A cane hangs from the user's wrist by a loop of braided polyester cord, 5 mm thick. A thin 1.4 mm cord, doubled, links the loop to the handle. This part joins the two. It receives the loop's two ends side by side from below; they are hot cut, which leaves a fused head 6.5 by 10.4 mm and 2 mm thick. The thin cord's two strands come in from above and end in a 4 mm knot. The load is small, the 450 g cane swinging from the wrist, but the cords must not pull out over years of wear and rain. It lies against skin and sleeves, so nothing sharp. We need 100,000 a year at very low cost, with no separate fastener.

The cane's pull is only about 4.5 N, so strength matters less than keeping hold of the cords. I mould polypropylene directly over their ends. It keys into the braid and shuts in the fused heads and the knot, which are wider than the cords behind them. That needs no clip, glue or sewing.

The cords lie in the mould's parting face. The loop's ends reach 9 mm in, and the knot sits at 15 mm, so the knot stays 4 mm clear of the fused heads. The thin strands' tails fill that gap and touch the heads, which does no harm, as the heads and the knot do the holding.

The body is 21.5 mm long and follows what is inside it. It is widest, 11.5 by 14 mm, just above the mouth where the two thick cords lie, and tapers to 5 by 8.5 mm round the thin ones. The thinnest wall, beside the fused heads, is about 1 mm. All long corners are rounded, to a third of the width, so that it doesn't scratch or catch.

The part in FreeCAD (millimetres):

```python
"""Strap joiner. Moulded over the cords' ends; the origin is in its mouth."""

import FreeCAD as App
import Part
from FreeCAD import Vector

LEADER_D, LOOP_D = 1.4, 5
JOINER = [(0, 8.5, 12.5), (3, 11.5, 14), (20, 6.5, 10), (21.5, 5, 8.5)]  # height, width, depth
LOOP_END, FUSED, FUSED_H, KNOT_D, KNOT_AT = 9, (6.5, 10.4), 2, 4, 15  # the cords' ends in the joiner


def outline(radius, corners, z):
    """Closed wire of equal arcs, each given as x, y, start and end angle, with straight lines between them."""
    arcs = [Part.makeCircle(radius, Vector(x, y, z), Vector(0, 0, 1), start, end) for x, y, start, end in corners]
    edges = []
    for i, arc in enumerate(arcs):
        edges += [Part.makeLine(arcs[i - 1].Vertexes[-1].Point, arc.Vertexes[0].Point), arc]
    return Part.Wire(edges)


def rounded_rect(width, depth, radius, z):
    x, y = width / 2 - radius, depth / 2 - radius
    return outline(radius, [(x, y, 0, 90), (-x, y, 90, 180), (-x, -y, 180, 270), (x, -y, 270, 360)], z)


def slot(width, depth, z):
    y = (depth - width) / 2
    return outline(width / 2, [(0, y, 0, 180), (0, -y, 180, 360)], z)


def cord_ends():
    """Both hot-cut ends of the wrist loop side by side, and the leader's two strands with their knot."""
    ends = Part.makeSphere(KNOT_D / 2, Vector(0, 0, KNOT_AT))
    for width, depth, z0, z1 in ((LOOP_D, 2 * LOOP_D, 0, LOOP_END - FUSED_H), (*FUSED, LOOP_END - FUSED_H, LOOP_END),
                                 (LEADER_D, 2 * LEADER_D, LOOP_END, JOINER[-1][0])):
        ends = ends.fuse(Part.Face(slot(width, depth, z0)).extrude(Vector(0, 0, z1 - z0)))
    return ends


sections = [rounded_rect(width, depth, width / 3, z) for z, width, depth in JOINER]
joiner = Part.makeLoft(sections, True, True).cut(cord_ends())

result = joiner
Part.show(result)
```
